- Opens and shuts the oil ways in a prosthetic knee's damper; a small servo turns it. 150 a year.
- Datum: axis and middle of its room, 10 mm bore, 16.6 mm long.
- Openings that let the knee bend, below the middle: ports of 1.8 mm at -17 and 163 degrees, in two rows 3.6 and 6.2 mm from the middle, an orifice of 0.6 mm at -43 and one of 0.55 mm at 148, both 4.9 mm from the middle.
- Wanted: all shut at -18 degrees of turn, the 0.6 mm one open at 0, both orifices at 9, and the ports largely open at 27.
- Above the middle, at the same distances, for straightening: two rows of 1.8 mm ports at -26 and 154, and a 1.3 mm opening at -55 that must never shut. Travel: -20 to 30.
- Shaft: 3 mm, with a flat 0.7 mm deep at the middle, which faces 0 degrees when the turn is 0.
- Oil up to 16 MPa; the servo has 0.14 N m at most, so pressure mustn't push the rotor to one side.

The list of angles fixes the lands. Two opposite lands, cut from a cylinder by milling it 6 mm thick, each cover 37 degrees to either side of their middle. At 0 the land's edge lies at -37 degrees. The 0.6 mm orifice is then clear and the port still covered. The ports crack at about 10 degrees and are mostly open at 27. At -20 the edge reaches -57, so part of the straightening opening stays free.

Two equal lands balance the side load. The M3 thread for the set screw that grips the shaft's flat runs through both, so the oil presses on them alike.

Leakage decides how long a locked knee holds. The rotor is 420 stainless, hardened to about 50 HRC and ground to its own bore with 0.01 mm of play. It is 16.4 mm long, 0.2 less than its room, so it turns freely.

The model, in build123d:

```python
"""Valve rotor. The set screw's thread runs through both lands, so that the oil presses on them alike."""

from build123d import *

SLIP = 0.03  # play of a bonded or clamped plug
BORE = 28
PISTON_ENDS = (-18.5, 11)
VALVE_BORE = 10
VALVE_ROOM = 16.6
ROTOR_L, ROTOR_W, ROTOR_PLAY = VALVE_ROOM - 0.2, 6, 0.01  # each rotor is ground to its honed bore
SHAFT_D = 3
ROD_SPIGOT = 9
ON = (Align.CENTER, Align.CENTER, Align.MIN)
X = Vector(1, 0, 0)
Z = Vector(0, 0, 1)


def hole(at, along, d, depth):
    with Locations(Plane(at, z_dir=along)):
        Cylinder(d / 2, depth, align=ON, mode=Mode.SUBTRACT)


LAND_R, ROOM_Z, (PISTON_LOW, PISTON_HIGH), SPIGOT_FIT = BORE / 2 - 0.05, VALVE_ROOM / 2, PISTON_ENDS, ROD_SPIGOT - 0.03
ROTOR_R = (VALVE_BORE - ROTOR_PLAY) / 2

with BuildPart() as rotor:
    Cylinder(ROTOR_R, ROTOR_L)
    Box(VALVE_BORE + 1, ROTOR_W, VALVE_ROOM, mode=Mode.INTERSECT)
    hole((0, 0, -ROOM_Z), Z, SHAFT_D + SLIP, VALVE_ROOM)
    hole((-VALVE_BORE / 2, 0, 0), X, 3, VALVE_BORE)

result = rotor.part
```
